We need 20,000 middle housings a year for a servo motor. The housing holds the stator core, joins the two end castings and sheds the motor's heat, about 30 W from the copper plus iron loss. Measure from the front joint face toward the rear; the rear joint face is at 38.5 mm.

- Core: 120.1 mm diameter, from 10 to 37 mm, with a tab 4 mm wide and 0.65 mm high at 0°. Torque peaks at 7.16 N m. The core's end rings are 116 mm across.
- End castings: bores of 124 H6, 5.8 mm deep, which must centre on this part. The first 2 mm of each is opened to 126.4 mm for an O-ring of 1.5 mm cord, which seals on this part.
- Four M5 screws pass through at radius 68 mm, from 30° every 90°; a 6 mm dowel sits at each end at radius 68 mm, 240°.
- M8 cap screws with 13 mm heads pass outside at radius 72.5 mm on the diagonals.
- Bending at the front joint: 67 N m.
- Room: 130 mm square.

The section is the same all along, so it is extruded in 6063, with screw holes, keyway and cooling grooves free of machining. One chucking then turns the seat and both lips, which keeps them on one axis.

The seat is bored to 120 mm, 0.1 mm under the core, and the housing is shrunk on hot, over retaining compound. Aluminium outgrows the steel core by 0.0014 mm a degree here, so the shrink fit is gone at about 93 °C; from there the compound holds the core and carries its heat. A step at 10 mm, where the opening stays 117 mm, stops the core and lets the end ring through. The keyway is 4.4 mm wide for the 4 mm tab.

The front lip is 123.99 mm, a push fit. The rear lip is turned to 123.92 mm, because the core swells it by about 0.07 mm. Both are 5.5 mm long and stop 0.3 mm short of the bores' floors. The rear lip's swelling goes with the shrink fit: at 93 °C it has about 0.08 mm of play, and only the grip of the screws keeps the rear casting where it was centred cold. At about 6 kN each and a friction of 0.15, the four hold 3.6 kN sideways; the load there is 1.35 kN, which acts 50 mm behind the front joint and so makes the 67 N m.

Corner scoops of 13 mm radius leave 7.0 mm from each M8 axis, enough for its head, and 5.5 mm of wall. The grooves leave 4 mm over the core.

The model, in build123d:

```python
"""Frame."""

import functools
import math
from build123d import *

LEAD_IN = 0.5
RELIEF = (1, 0.3)  # width and depth of the groove at a shoulder that a sharp sheet lies against
SIDE = 130
ARM_W = 85
SCOOP_R = 13
ARM_EDGE_R = 2
TIE_R = 68  # circle of the body screws and dowels
TIE_ANGLE = 30
DOWEL_ANGLE = 240
TIE_HOLE = 5.5
DOWEL_D = 6
PIN_FIT = 0.02  # pins are pressed into holes reamed this much under size
REGISTER_D = 124
REGISTER_PLAY = 0.01  # H6/j6, a push fit
REAR_LIP_GROWTH = 0.07  # the stator, shrunk in next to it, swells the rear lip by this much
LIP_L = 5.5
FLANGE_L = 17
FRAME_L = 38.5
FRAME_BORE = 120
FRAME_SHOULDER_D = 117  # as extruded
FRAME_TIE_HOLE = 5.8  # as extruded, for the body screws: ISO 273 coarse
FRAME_KEYWAY = (4.4, 1)  # extruded, for the stator's tab: width, and depth beyond the bore
GROOVE_W = 3
GROOVE_OUTER = 27.5
GROOVE_PITCH = 5.75
GROOVE_COUNT = 4
GROOVE_FLOOR_R = 64
SIDE_GROOVE_W = 7
SIDE_GROOVE_AT = 26
SIDE_GROOVE_DEPTH = 4.5
STACK_AT = 27
UP = (Align.CENTER, Align.CENTER, Align.MIN)


def polar(radius, angle):
    return (radius * math.cos(math.radians(angle)), radius * math.sin(math.radians(angle)))


def circle_of(radius, count, start):
    return [polar(radius, start + k * 360 / count) for k in range(count)]


TIE_POINTS = circle_of(TIE_R, 4, TIE_ANGLE)
SPARE_POINTS = circle_of(TIE_R, 4, DOWEL_ANGLE)
DOWEL_POINT = SPARE_POINTS[0]


def turned(points):
    """The solid of revolution about z of an outline given as (radius, z), or (radius, z, fillet)."""
    with BuildPart() as solid:
        with BuildSketch(Plane.XZ) as outline:
            Polygon(*[point[:2] for point in points], align=None)
            for radius, z, blend in (point for point in points if len(point) == 3):
                fillet(outline.vertices().sort_by_distance((radius, z, 0))[0], blend)
        revolve(outline.sketch, Axis.Z)
    return solid.part


@functools.cache
def body_section():
    with BuildSketch() as section:
        Rectangle(SIDE, ARM_W)
        Rectangle(ARM_W, SIDE)
        fillet(section.vertices().sort_by_distance((0, 0, 0))[:4], SCOOP_R)
        fillet([v for v in section.vertices() if max(abs(v.X), abs(v.Y)) > SIDE / 2 - 0.1], ARM_EDGE_R)
    return section.sketch


def frame_section():
    """The extruded section."""
    section = body_section()
    with BuildSketch() as profile:
        add(section)
        Circle(FRAME_SHOULDER_D / 2, mode=Mode.SUBTRACT)
        with Locations((FRAME_BORE / 2 + FRAME_KEYWAY[1], 0)):  # keyway for the stator
            RectangleRounded(10, FRAME_KEYWAY[0], 0.4, align=(Align.MAX, Align.CENTER), mode=Mode.SUBTRACT)
        for k in range(GROOVE_COUNT):  # cooling grooves, deeper where the wall is thicker
            x = GROOVE_OUTER - k * GROOVE_PITCH
            depth = SIDE / 2 - math.sqrt(GROOVE_FLOOR_R**2 - (x - GROOVE_W / 2) ** 2)
            with GridLocations(2 * x, SIDE, 2, 2):
                RectangleRounded(GROOVE_W, 2 * depth, 0.6, mode=Mode.SUBTRACT)
        with GridLocations(SIDE, 2 * SIDE_GROOVE_AT, 2, 2):
            RectangleRounded(2 * SIDE_GROOVE_DEPTH, SIDE_GROOVE_W, 1, mode=Mode.SUBTRACT)
        with Locations(TIE_POINTS):
            Circle(FRAME_TIE_HOLE / 2, mode=Mode.SUBTRACT)
        with Locations(SPARE_POINTS):
            Circle(TIE_HOLE / 2, mode=Mode.SUBTRACT)
    return profile.sketch


def frame_lip(face, way):
    """As turned, before the stator is shrunk in."""
    lip = (REGISTER_D - REGISTER_PLAY - (REAR_LIP_GROWTH if way > 0 else 0)) / 2
    return [(lip - LEAD_IN, face + way * LIP_L), (lip, face + way * (LIP_L - LEAD_IN)), (lip, face)]


def frame_bore():
    end, shoulder, clear = FRAME_L + LIP_L, STACK_AT - FLANGE_L, FRAME_SHOULDER_D / 2 - 0.5
    return [(FRAME_BORE / 2 + LEAD_IN, end), (FRAME_BORE / 2, end - LEAD_IN), (FRAME_BORE / 2, shoulder), (clear, shoulder), (clear, -LIP_L)]


def ring(bore, outside, width, edge=0.0):
    with BuildPart() as piece:
        Cylinder(outside / 2, width, align=UP)
        Hole(bore / 2)
        if edge:
            chamfer(piece.edges().filter_by(GeomType.CIRCLE), edge)
    return piece.part


section = frame_section()
envelope = turned([*frame_bore(), *frame_lip(0, -1), (SIDE, 0), (SIDE, FRAME_L), *frame_lip(FRAME_L, 1)[::-1]])
relief = ring(FRAME_BORE - 1, FRAME_BORE + 2 * RELIEF[1], RELIEF[0])
with BuildPart() as frame:
    with BuildSketch(Plane.XY.offset(-LIP_L)):
        add(section)
    extrude(amount=FRAME_L + 2 * LIP_L)
    add(envelope, mode=Mode.INTERSECT)
    with Locations((0, 0, STACK_AT - FLANGE_L)):
        add(relief, mode=Mode.SUBTRACT)
    with Locations(DOWEL_POINT):
        Hole((DOWEL_D - PIN_FIT) / 2)

result = frame.part
```
